A screw brake in a hand hoist needs a fixed hub for its stack: a friction disc, a 6 mm ratchet disc and a second friction disc, the linings 76 x 42 x 3 mm and all three with 42 mm bores. The hub screws on a 22 mm three-start thread, lead 12, against a 25.9 mm shaft shoulder whose root fillet ends at 21.5 mm diameter; from that shoulder the thread starts at 6 mm, the ratchet must lie at 10 mm to meet its pawls, and a bearing race stands 0.5 mm behind. A change gear clamps the stack with 10.3 kN at rated load and 37 kN at four times, follows 0.5 mm of wear on each lining, has a recess 43 mm wide and 4.5 mm deep in its face, and is pushed off by a spring of 29 mm inside diameter that needs 15 mm of length and seats in the gear at 34.5 mm; 6,000 hubs a year.

The ratchet's place fixes the flange: 10 mm less a 3 mm lining leaves 7 mm. The clamp force acts at a mean radius of 30.3 mm, 9.5 mm outside the boss. That bends the flange with 79 N/mm × 9.5 mm × 6 / 7² = 92 MPa, and about 330 MPa at four times the load.

The boss is 41.6 mm, so discs and ratchet slide and turn freely on it. It is 12.5 mm long for a 12 mm stack. The last lining is carried over its whole thickness, and the boss enters the gear's recess by only 0.5 mm, which leaves 4 mm there, and wear needs 1.

The spring sits on the boss's end, 19.5 mm from the shoulder. A 28 mm nose, 7 mm long, centres it and lengthens the thread's grip to 20.5 mm. At the back, a recess 21.5 mm wide and 1.5 mm deep clears the shaft's fillet, so the hub seats on its flat face.

It is forged in 42CrMo4, turned all over, then hardened and tempered.

CAD program (CadQuery, mm):

```python
"""Brake hub, with z along the shaft toward the change gear. Heights count from the chain's plane, so the shaft's shoulder lies at HUB_Z, 34.5 mm."""

import math
import cadquery as cq

RACE_END = 34
HUB_Z = RACE_END + 0.5
DISC_D = 76
BOSS_D = 42
HUB_FLANGE = 7
HUB_L = 19.5
NOSE_D = 28
NOSE_L = 7
BRAKE_THREAD, THREAD_CORE, THREAD_PLAY, THREAD_TIP, LEAD, STARTS = 22, 18.8, 0.3, 1.6, 12, 3  # stub trapezoidal thread, 30 degrees


def turned(profile, bore=0):
    """A round piece from its outside, as (diameter, z) in order."""
    points = [(bore / 2, profile[0][1]), *((d / 2, z) for d, z in profile), (bore / 2, profile[-1][1])]
    return cq.Workplane("XZ").polyline(points).close().revolve(360, (0, 0, 0), (0, 1, 0))


RELIEF_D = 18.5
RELIEF_R = 1.5


def brake_grooves(start, end):
    """The grooves of the brake thread between two heights of the shaft, turn by turn."""
    root, depth, pitch = (BRAKE_THREAD + THREAD_PLAY) / 2, 2, LEAD / STARTS
    tip = THREAD_TIP / 2
    mouth = tip + depth * math.tan(math.radians(15))
    helix = cq.Workplane(obj=cq.Wire.makeHelix(LEAD, LEAD, root))
    groove = (
        cq.Workplane("XZ")
        .polyline([(root, tip), (root - depth, mouth), (root - depth, -mouth), (root, -tip)])
        .close()
        .sweep(helix, isFrenet=True)
    )
    return [groove.translate((0, 0, pitch * (k + 0.5))) for k in range(int(start / pitch) - STARTS - 1, int(end / pitch) + 1)]


HUB_END, NUT_BORE, HUB_RECESS = HUB_Z + HUB_L, THREAD_CORE + THREAD_PLAY, RELIEF_D + 2 * RELIEF_R
HUB = [(DISC_D, HUB_Z), (DISC_D, HUB_Z + HUB_FLANGE), (BOSS_D - 0.4, HUB_Z + HUB_FLANGE), (BOSS_D - 0.4, HUB_END - 0.5), (BOSS_D - 1.4, HUB_END),
       (NOSE_D, HUB_END), (NOSE_D, HUB_END + NOSE_L - 1), (NOSE_D - 2, HUB_END + NOSE_L)]

hub = turned(HUB, NUT_BORE)
for groove in brake_grooves(HUB_Z, HUB_END + NOSE_L):
    hub = hub.cut(groove)

recess = cq.Workplane("XY", origin=(0, 0, HUB_Z)).circle(HUB_RECESS / 2).extrude(RELIEF_R, both=True)

result = hub.cut(recess)
```
